The wiper booster on a car's fuel pump needs its flexible wall: the part that seals, round a 0.3 mm nylon cloth that carries the pull.

Datum: the cover's joint face and the rod's axis. The rims clamp outside a 46 mm radius, over edges of 1.5 mm radius, and close to a 1.6 mm gap. Eight 4.83 mm screws pass on a 108 mm circle, the first 22.5° from the x axis. The rims' outline is a 105 mm circle, with an ear of 5.5 mm radius round each screw and a lobe of 12 mm radius round x = 60.5. Air must cross the joint at x = 60.5, from an 8.4 mm wide passage in the cover to a 9.8 mm opening in an 18 mm valve that lies flush in the body. The cover holds this valve down through the diaphragm.

Two 66 mm plates grip the middle on a 4.9 mm stem. At rest the middle sits 3.8 mm toward the body. It moves 8.2 mm toward the cover, up to 2,000 times a minute.

It meets air, oil mist and 90 °C. No separate gasket is wanted. 20,000 a year.

Oil mist and heat point to nitrile, compression moulded with 0.8 mm on each face of the cloth. The whole is 1.9 mm thick. Clamped to 1.6 mm it is squeezed 16%, so the rim is its own gasket.

The stroke must come from slack and not from stretch. A moulded fold runs from the plates up over a crest and down to the clamp. Between radii of 32.5 and 44.5 mm it holds about 13.1 mm of material. At the far end of the stroke the straight distance is √(12² + 4.4²) = 12.8 mm, so the fold is still slack.

The rubber also lines every hole by 0.8 mm, which keeps air and oil from creeping along the cloth. The middle hole is 4.3 mm, so it grips the 4.9 mm stem and seals there. Screw holes are 5.3 mm, and a 12 mm hole passes the air at x = 60.5 and still covers the valve's rim. The rim also carries a tab 17.5 mm wide.

The model, in CadQuery:

```python
"""Vacuum diaphragm. The rod's axis is z, which points to the body; the rim's face on the cover is z = 0, so the fold's crest points down."""

from math import atan2, copysign, cos, radians, sin, tan
import cadquery as cq

AXIS_Z = 62
SCREW_HOLE = 5.3
COAT_T, FABRIC_T = 0.8, 0.3  # a diaphragm is nylon cloth between two coats of nitrile
MEMBRANE_T = FABRIC_T + 2 * COAT_T
VAC_R, VAC_PCD, VAC_SCREWS, EAR_R = 52.5, 108, 8, 5.5
LOBE_X, LOBE_R, BOSS_X = 60.5, 12, 30.5
VAC_CLAMP_R = 46
VAC_PLATE_R = 34
VAC_SAG = 3.8
STEM_D = 4.9
STEM_GRIP = STEM_D - 0.6
VAC_FOLD = [(0, VAC_SAG), (VAC_PLATE_R - 1.5, VAC_SAG, 3), (VAC_CLAMP_R - 4.5, -1.2, 5),
            (VAC_CLAMP_R - 1.5, 0, 3), (2 * VAC_CLAMP_R, 0)]


def ear(reach, radius, root, flare=10):
    """An ear that ends in a round about (reach, 0) and widens back to x = root."""
    tip = reach + radius * sin(radians(flare))
    a, b = [(radius + (reach - x) * sin(radians(flare))) / cos(radians(flare)) for x in (tip, root)]
    return (
        cq.Workplane("XY")
        .moveTo(tip, a)
        .lineTo(root, b)
        .lineTo(root, -b)
        .lineTo(tip, -a)
        .threePointArc((reach + radius, 0), (tip, a))
        .close()
        .extrude(10, both=True)
    )


def bends(corners, height):
    """Start, middle and end of each rounded corner (x, z, radius), at a height above the sheet's underside."""
    arcs = []
    for before, (x, z, radius), after in zip(corners, corners[1:], corners[2:]):
        a = atan2(z - before[1], x - before[0])
        b = atan2(after[1] - z, after[0] - x)
        r = copysign(radius, b - a)  # positive where the sheet turns up
        run = r * tan((b - a) / 2)
        cx = x - run * cos(a) - r * sin(a)
        cz = z - run * sin(a) + r * cos(a)
        arcs.append([(cx + (r - height) * sin(t), cz - (r - height) * cos(t)) for t in (a, (a + b) / 2, b)])
    return arcs


def turned(corners, bottom, top):
    """A dish between two heights above the underside that runs through corners (r, z, radius)."""
    (x0, z0), (x1, z1) = corners[0], corners[-1]
    section = cq.Workplane("XZ").moveTo(x0, z0 + bottom)
    for start, middle, end in bends(corners, bottom):
        section = section.lineTo(*start).threePointArc(middle, end)
    section = section.lineTo(x1, z1 + bottom).lineTo(x1, z1 + top)
    for start, middle, end in reversed(bends(corners, top)):
        section = section.lineTo(*end).threePointArc(middle, start)
    return section.lineTo(x0, z0 + top).close().revolve(360, (0, 0, 0), (0, 1, 0))


def lobe(grow=0):
    return ear(LOBE_X, LOBE_R + grow, BOSS_X, 5)


def vacuum_flange(grow=0):
    flange = cq.Workplane("XY").circle(VAC_R + 3).extrude(10, both=True)
    for i in range(VAC_SCREWS):
        angle = (i + 0.5) * 360 / VAC_SCREWS
        flange = flange.union(
            ear(VAC_PCD / 2, EAR_R + 3, VAC_PCD / 2 - 10).rotate((0, 0, 0), (0, 0, 1), angle)
        )
    flange = flange.union(lobe(3))
    return flange.faces(">Z").wires().toPending().offset2D(grow - 3).extrude(-20, combine=False)


def vacuum_holes(lining=0):
    """The holes of the vacuum diaphragm, with room for a lining."""
    holes = cq.Workplane("XY").circle(STEM_GRIP / 2 + lining).extrude(10, both=True)
    duct = cq.Workplane("XY").center(LOBE_X, 0).circle(6 + lining).extrude(10, both=True)  # lets the duct's air through
    screws = (
        cq.Workplane("XY")
        .polarArray(VAC_PCD / 2, 180 / VAC_SCREWS, 360, VAC_SCREWS)
        .circle(SCREW_HOLE / 2 + lining)
        .extrude(10, both=True)
    )
    return holes.union(duct).union(screws)


tab = cq.Workplane("XY").box(17.5, 20, 20).edges("|Z").fillet(3.5).translate((0, AXIS_Z - 10, 0))
rim = vacuum_flange(0.7).union(tab)

# The nylon cloth that carries the pressure; nitrile lines its holes.
fabric = turned(VAC_FOLD, COAT_T, COAT_T + FABRIC_T).cut(vacuum_holes(COAT_T))

result = turned(VAC_FOLD, 0, MEMBRANE_T).intersect(rim).cut(vacuum_holes()).cut(fabric)
```
